- Plain bearing in the hinge of a grab's shell. Two sit in each hub, one from each end; 16 a year.
- Hub: steel, 56 long, 75 mm bore, 130 outside.
- Pin: stainless, 59.8 mm. Grease comes out of it at the middle of the hub and must reach both bearings.
- Beside each hub end lies a 3 mm stainless shim, 100 outside and 60.4 inside, against a fixed boss. The boss faces are 70 apart, and about 1 mm of end play should remain.
- Load: 48 kN on each bearing at full bite. The shell swings 75° at 2°/s.
- Mud and seawater at 6,000 m. The hub must not rub on the shim.

Slow swinging under high load, with grit about, suits greased phosphor bronze. It also spares the stainless pin, which would gall on steel.

The bush is 24 long, so pressure is 48,000 / (60 × 24) = 33 MPa. Two of them leave 8 mm free in the 56 mm hub, and that gap is the grease chamber opposite the pin's outlet.

A collar, 100 across and 3.5 thick, takes the side load and keeps the bush from creeping inward. The sum is 56 + 2 × 3.5 + 2 × 3 = 69, which leaves 1 mm in the 70 mm fork.

The seat is 75.09 for a press fit. The bore is made 60.0 and closes a little when pressed, but some 0.1 mm of clearance remains on the pin. Seat, collar and bore are turned in one chucking so that they run true. 1 mm chamfers lead in hub and pin.

The part in build123d (millimetres):

```python
"""Hinge bush. Its collar lies between hub and shim, and keeps it in its bore."""

from build123d import *

LEAD_IN = 1
PRESS = 0.09  # goes on each bush
HINGE_D = 60
BUSH_D = 75
BUSH_L = 24
BUSH_FLANGE_D = 100
BUSH_FLANGE_T = 3.5
UP = (Align.CENTER, Align.CENTER, Align.MIN)


def rims(part, radius):
    return part.edges().filter_by(GeomType.CIRCLE).filter_by(lambda edge: abs(edge.radius - radius) < 0.001)


def steps(*rounds):
    """Cylinders on the Z axis, each (diameter, from, to)."""
    for d, start, end in rounds:
        with Locations((0, 0, start)):
            Cylinder(d / 2, end - start, align=UP)


with BuildPart() as bush:
    steps((BUSH_FLANGE_D, 0, BUSH_FLANGE_T), (BUSH_D + PRESS, -BUSH_L, 0))
    Hole(HINGE_D / 2)
    chamfer(bush.edges().group_by(Axis.Z)[0] + rims(bush, HINGE_D / 2).group_by(Axis.Z)[-1], LEAD_IN)

result = bush.part
```
